Background: a small camera head tilts between two yoke arms. A motor drives one side, and this part is the pivot on the other.

Datum: the yoke arm's inner face; depths run toward the head.
- Yoke arm: three M2 screws come through it on a 21 mm circle and need threads in this part.
- Bearing: type 6800, 10 × 19 × 5 mm, set in the head from 4.5 to 9.5 mm deep. Its place along the axis must follow the yoke, without end load.
- The head's pocket in front of the bearing is 25.8 mm across and turns round the part.
- Load: half of a 120 g head, with flight vibration.
- Yearly need: 100.

Everything here is round about one axis, so I turn it from 6061 bar; the load is about half a newton and steel would only add mass.

A flange 25 mm across and 3.5 mm thick lies on the yoke arm. It turns free in the 25.8 mm pocket, 1 mm above the bearing's face, and is thick enough for three M2 threads right through.

The journal is 9.97 mm, which leaves 0.03 mm for retaining compound in the 10 mm bore. It ends level with the bearing's far side, with a 0.3 mm chamfer to lead it in. The 12 mm shoulder stops 0.6 mm short of the bearing. The parts can therefore settle where the yoke holds them before the compound sets, and no end load is locked in. A 5 mm bore runs through the middle.

The model, in CadQuery:

```python
"""Tilt pin."""

import math
import cadquery as cq

LEAD_IN = 0.3
YOKE_IN = 25.5
CASE_SCREW_R = 10.5
MOTOR_SCREWS = (90, 210, 330)
HOLLOW = 5
SMALL_D = 25
IDLER_BORE = 10
IDLER_W = 5
IDLER_Y = 16
PIN_FLANGE = 3.5
IDLER_JOURNAL = IDLER_BORE - 0.03
IDLER_FLOAT = 0.6


def polar(r, degrees):
    return r * math.cos(math.radians(degrees)), r * math.sin(math.radians(degrees))


def lathe(points):
    """An (r, z) outline to revolve about z."""
    return cq.Workplane("XZ").polyline(points).close()


def ring(r):
    return [polar(r, a) for a in MOTOR_SCREWS]


def pin_profile():
    """From the tip of the journal to the face that lies on the yoke arm, at z = 0."""
    r, tip, shoulder = IDLER_JOURNAL / 2, IDLER_Y - YOKE_IN, IDLER_Y + IDLER_W + IDLER_FLOAT - YOKE_IN
    return [(r - LEAD_IN, tip), (r, tip + LEAD_IN), (r, shoulder), (r + 1, shoulder), (r + 1, -PIN_FLANGE), (SMALL_D / 2, -PIN_FLANGE), (SMALL_D / 2, 0)]


result = (
    lathe([(HOLLOW / 2, IDLER_Y - YOKE_IN), *pin_profile(), (HOLLOW / 2, 0)])
    .revolve(360, (0, 0), (0, 1))
    .copyWorkplane(cq.Workplane("XY"))
    .pushPoints(ring(CASE_SCREW_R))
    .hole(2, PIN_FLANGE)
)
```
